A lift-out strainer basket stands in a coolant tank and catches fine steel chips. It needs two identical ends, which close it, carry it and hold its handle: 400 a year.

Heights are in mm above the tank's floor. The basket's screen is stainless 304, 1 thick, 130 wide outside; its floor's underside is at 15 and its rim at 165. Coolant must be able to leave through slots in that floor. The handle is a stainless tube of 12, running lengthwise with its axis at 195.

On the tank's floor each end drops into a seat 6 high, with 0.5 free on either side. The operator lowers it there by hand, without seeing the seat. On its way the basket passes an opening 138 wide, and a lid closes at 227.

Full of wet fines, the basket weighs about 180 N. It stays in emulsion all the time.

Each end is a flat plate, 130 wide and 210 high, laser-cut from stainless 304, 1.5 thick. The same steel as the screen can be TIG-welded to it and needs no paint in the emulsion.

The plate reaches 15 below the screen's floor and so serves as the basket's foot. Without that, the floor's slots would lie on the tank and coolant could not leave through them. The two bottom corners have a radius of 6, as much as the seat is high, so the basket finds its place when lowered blind.

The sides rise to 170, 5 above the screen's rim. From there the plate narrows to a gable 24 wide, as only the handle needs the height. Its top at 210 stays 17 under the lid.

The handle's tube goes through a hole of 12.3 and is welded in. Each end lifts half the weight, and the tube bears on the hole with 90 / (12 × 1.5) = 5 MPa, so thin sheet is enough.

CAD program (build123d, mm):

```python
"""Basket end. Stands on the tank's floor, which is at z = 140 here, and carries the handle in its gable."""

import math
from build123d import *

CORNER_R = 3
BASE_Z = 140  # the tank's floor
WELD_GAP = 0.3
OVERFLOW_Z = 305
BASKET_W = 130
BASKET_END_T = 1.5
HANDLE_D = 12
HANDLE_Z = 335
BASKET_SEAT_T = 6
CUT = Mode.SUBTRACT
X = Vector(1, 0, 0)
Y = Vector(0, 1, 0)


def outline(plane, points):
    """A closed sketch through (u, v) or (u, v, corner radius)."""
    corners = []
    for k, point in enumerate(points):
        before, at, after = (Vector(*points[i % len(points)][:2]) for i in (k - 1, k, k + 1))
        if len(point) == 2:
            corners.append([at])
            continue
        a, b = (before - at).normalized(), (after - at).normalized()
        half = math.acos(a.dot(b)) / 2
        reach, depth = point[2] / math.tan(half), point[2] / math.sin(half) - point[2]
        corners.append([at + a * reach, at + (a + b).normalized() * depth, at + b * reach])
    with BuildSketch(plane) as sketch:
        with BuildLine():
            for corner, following in zip(corners, corners[1:] + corners[:1]):
                if len(corner) == 3:
                    ThreePointArc(*corner)
                Line(corner[-1], following[0])
        make_face()
    return sketch.sketch


def across(axis, at):
    """The sketch plane square to an axis: (y, z) across X, (x, z) across Y, (x, y) across Z."""
    return Plane.YZ.offset(at) if axis == X else Plane.XZ.offset(-at) if axis == Y else Plane.XY.offset(at)


def prism(axis, start, end, points, mode=Mode.ADD):
    """Extrudes an outline along an axis."""
    extrude(outline(across(axis, start), points), end - start, dir=axis, mode=mode)


def rounds(axis, start, end, diameter, places=((0, 0),), mode=Mode.ADD):
    """Extrudes circles along an axis."""
    with BuildSketch(across(axis, start)) as sketch:
        with Locations(*places):
            Circle(diameter / 2)
    extrude(sketch.sketch, end - start, dir=axis, mode=mode)


def holes(axis, start, end, diameter, places=((0, 0),)):
    rounds(axis, start, end, diameter, places, CUT)


with BuildPart() as end:
    half = [(BASKET_W / 2, BASE_Z, BASKET_SEAT_T), (BASKET_W / 2, OVERFLOW_Z + 5, CORNER_R), (HANDLE_D, HANDLE_Z + 15, CORNER_R)]
    prism(Y, -BASKET_END_T / 2, BASKET_END_T / 2, half + [(-x, *rest) for x, *rest in half[::-1]])
    holes(Y, -BASKET_END_T, BASKET_END_T, HANDLE_D + WELD_GAP, [(0, HANDLE_Z)])

result = end.part
```
